Close the lower end of a lifting mast stage and carry its rope wheel. x is from the mast's middle, y from the machine's front, z = 0 at the stage's end.

- Stage: hollow section, x = ±100, y = 470 to 520; M6 threads at (±93, 477) and (±45, 513).
- Rope wheel's fork: stands on top, 30 x 30 mm, centred at (-6, 462), M6 threads at x = -14 and 2. The rope pulls it up with at most 2,980 N.
- Rubber stops, 20 mm, press on the top: at (41, 454) when the stage is up, at (±70, 540) when the carriage lands.
- Carriage guide blocks run down the stage's sides, to x = ±130.
- A fixed plate lies at y = 440, with ribs and slide pads at x = ±80 to ±105 as far as y = 470.
- One proximity switch, face at (-38, 443), must see the part; another, at (-133, 457), must not. Both reach 4 mm.

Mortar splashes; 200 a year.

All the neighbours meet one flat face, so this is a flat plate: 15 mm 6061, cut by laser, then drilled in one set-up.

The outline does the rest. A tongue 150 mm wide reaches forward to y = 445. It passes between the ribs and pads with 5 mm on each side, carries the fork and the upper stop, and ends 2 mm from the first switch. Behind them, from y = 471, the plate widens to 270 mm. That edge is 14 mm from the second switch, well out of its reach.

The wide ears lie under the guide blocks, which therefore can't run off their rails even if a stop is missing. At the back the plate ends at y = 552, just beyond the carriage's stops.

The rope bends the plate between the stage's two hollow boxes, about 76 mm apart: 2,980 N x 76 / 4 = 57 N m. The fork stands near the front edge, so I count on only 50 mm of net width; at 15 mm thick that gives about 30 MPa. Fork and stage are screwed on from below.

The model, in build123d:

```python
"""Foot plate."""

import math
from collections import namedtuple
from build123d import *

UP = (0, 0, 1)
SIDES = (-1, 1)
PITCH = {3: 0.5, 4: 0.7, 5: 0.8, 6: 1.0, 8: 1.25, 10: 1.5, 12: 1.0, 16: 2.0, 22: 1.0}
CORE = {3: 2.5, 4: 3.3, 5: 4.2, 6: 5.0, 8: 6.8, 10: 8.5, 12: 11.0, 16: 14.0}
CLEAR = {3: 3.4, 4: 4.5, 5: 5.5, 6: 6.6, 8: 9.0, 10: 11.0}
MAST_T = 20
MAST_Y = 420
BLOCK_H = 30
STAGE_Z = 1880
STAGE_Y = MAST_Y + MAST_T + BLOCK_H
PORTS = [(s * x, y) for s in SIDES for x, y in ((93, 7), (45, 43))]
END_PLATE_T = 15
FOOT_W = 270
FOOT_Y = 445
FOOT_EAR_Y = 471
END_PLATE_BACK = 552
FOOT_TONGUE_W = 150  # between the ribs
FORK_H = 44
FORK_SCREWS = 16
ROPE_Y = STAGE_Y - 8
FOOT_SHEAVE_AT = Vector(-6, ROPE_Y, STAGE_Z + FORK_H)
Bore = namedtuple("Bore", "at along d depth kind blind cbore csk", defaults=("drill", False, None, 0))


def clearance(at, along, size, depth, cbore=None, csk=0):
    return Bore(Vector(at), Vector(along), CLEAR[size], depth, "drill", False, cbore, csk)


def pilot_d(hole):
    """The drill that goes before a tap or a reamer."""
    return CORE[hole.d] if hole.kind == "tap" else hole.d - 0.2 if hole.kind == "ream" else hole.d


def pilot_depth(hole):
    """Full-diameter depth of that drill in a blind hole."""
    return hole.depth + (3 * PITCH[hole.d] if hole.kind == "tap" else 1.5)


def facing(at, z_dir, x_dir=None):
    return Location(Plane(origin=at, z_dir=z_dir, x_dir=x_dir))


def outline(corners):
    """A face through corners (u, v) or (u, v, radius)."""
    points, arcs = [Vector(c[0], c[1]) for c in corners], []
    for k, corner in enumerate(corners):
        p, radius = points[k], corner[2] if len(corner) > 2 else 0
        a, b = (points[k - 1] - p).normalized(), (points[(k + 1) % len(points)] - p).normalized()
        half = math.radians(a.get_angle(b)) / 2
        reach = radius / math.tan(half)
        arcs.append((p + a * reach, p + (a + b).normalized() * (radius / math.sin(half) - radius) if radius else None, p + b * reach))
    edges = []
    for (start, middle, end), after in zip(arcs, arcs[1:] + arcs[:1]):
        if middle is not None:
            edges.append(Edge.make_three_point_arc(start, middle, end))
        if (after[0] - end).length > 1e-6:
            edges.append(Edge.make_line(end, after[0]))
    face = Face(Wire(edges))
    return face if face.normal_at().Z > 0 else -face


def pad(corners, plane, start, end, mode=Mode.ADD):
    """Extrudes an outline along its plane's normal."""
    extrude(plane.offset(start) * outline(corners), end - start, dir=plane.z_dir, mode=mode)


def drill(holes):
    """Cuts holes with their counterbores, countersinks and, below blind ones, the pilot hole."""
    for form in dict.fromkeys(h[2:] for h in holes):
        alike = [h for h in holes if h[2:] == form]
        h, r = alike[0], alike[0].d / 2
        mouth = [(h.cbore[0] / 2, 0), (h.cbore[0] / 2, h.cbore[1]), (r, h.cbore[1])] if h.cbore else [(h.csk / 2, 0), (r, h.csk / 2 - r)] if h.csk else [(r, 0)]
        floor = [(r, h.depth), (0, h.depth)]
        if h.blind:
            core = pilot_d(h) / 2
            floor = [(r, h.depth), (core, h.depth), (core, pilot_depth(h)), (0, pilot_depth(h) + 0.6 * core)]
        tool = Solid.revolve(Plane.XZ * outline([(0, 0), *mouth, *floor]), 360, Axis.Z)
        with Locations(*[facing(h.at, h.along) for h in alike]):
            add(tool, mode=Mode.SUBTRACT)


FOOT_HOLES = [*[clearance((x, STAGE_Y + y, -END_PLATE_T), UP, 6, END_PLATE_T) for x, y in PORTS],
              *[clearance((FOOT_SHEAVE_AT.X + s * FORK_SCREWS / 2, ROPE_Y, -END_PLATE_T), UP, 6, END_PLATE_T) for s in SIDES]]


def foot_outline():
    half = [(FOOT_TONGUE_W / 2, FOOT_Y, 3), (FOOT_TONGUE_W / 2, FOOT_EAR_Y, 5), (FOOT_W / 2, FOOT_EAR_Y, 3), (FOOT_W / 2, END_PLATE_BACK, 3)]
    return half + [(-u, v, r) for u, v, r in half[::-1]]


with BuildPart() as foot:
    pad(foot_outline(), Plane.XY, -END_PLATE_T, 0)
    drill(FOOT_HOLES)

result = foot.part
```
